Twelve weeding paddles and a hub need a disc to join them into a wheel, for a robot that wades through mud; its axle runs 93 mm above firm ground. Taking the axle as centre, the hub has a 20 mm spigot and four M4 threads on a 30 mm circle. Each paddle has a flat tab, 1.9 mm thick, with two 3.4 mm holes 77.5 mm out along the paddle's radius and 10.5 and 19.5 mm to one side of it. The paddles are spaced evenly. The wheel passes up to 4 N m, and in a turn the ground may push the rim sideways with 29 N. Twenty discs a year cover production.

A flat disc of 186 mm diameter reaches the ground together with the paddles' tips. I cut it by laser from 3.04 mm 5052-H32. That thickness gives the paddles' M3 screws six turns of thread, so no nuts hang in the mud. The 24 holes are drilled and tapped in a jig, as threads need a clean bore.

Six windows between radii of 27 and 73 mm let water and silt through and save about 90 g. They leave a rim 20 mm wide for the screws, and six spokes 12 mm wide.

Sideways is the weak direction. If one spoke alone took the 29 N, the moment at its root would be 29 × 66 = 1,914 N mm on 18.5 mm³, or 104 MPa, well below yield. The windows' corners have 5 mm radii. The 20.2 mm bore centres on the spigot.

CAD program (CadQuery, mm):

```python
"""Wheel disc."""

import math
import cadquery as cq

M4 = 4.5
PLATE = 3.04
WHEEL_R = 93
HUB_D = 20
HUB_PCD = 30
SPOKES, SPOKE_W, WINDOW_R = 6, 12, (27, 73)
PADDLES = 12
TAB_R = 77.5
TAB_HOLES = (10.5, 19.5)


def ring_of(pcd, count, start=0):
    return [(pcd / 2 * math.cos(a), pcd / 2 * math.sin(a)) for a in (math.radians(start + k * 360 / count) for k in range(count))]


PADDLE_ANGLES = [math.radians(k * 360 / PADDLES) for k in range(PADDLES)]
PADDLE_SCREWS = [
    (TAB_R * math.cos(a) - y * math.sin(a), TAB_R * math.sin(a) + y * math.cos(a))
    for a in PADDLE_ANGLES
    for y in TAB_HOLES
]


def make_wheel_disc():
    windows = cq.Workplane("XY").circle(WINDOW_R[1]).circle(WINDOW_R[0]).extrude(PLATE)
    spoke = cq.Workplane("XY").center(WHEEL_R / 2, 0).rect(WHEEL_R, SPOKE_W).extrude(PLATE)
    for k in range(SPOKES):
        windows = windows.cut(spoke.rotate((0, 0, 0), (0, 0, 1), k * 360 / SPOKES))
    windows = windows.edges("|Z").fillet(5)

    return (
        cq.Workplane("XY")
        .circle(WHEEL_R)
        .circle(HUB_D / 2 + 0.1)
        .pushPoints(ring_of(HUB_PCD, 4, 45))
        .circle(M4 / 2)
        .pushPoints(PADDLE_SCREWS)
        .circle(3 / 2)
        .extrude(PLATE)
        .cut(windows)
    )


result = make_wheel_disc()
```
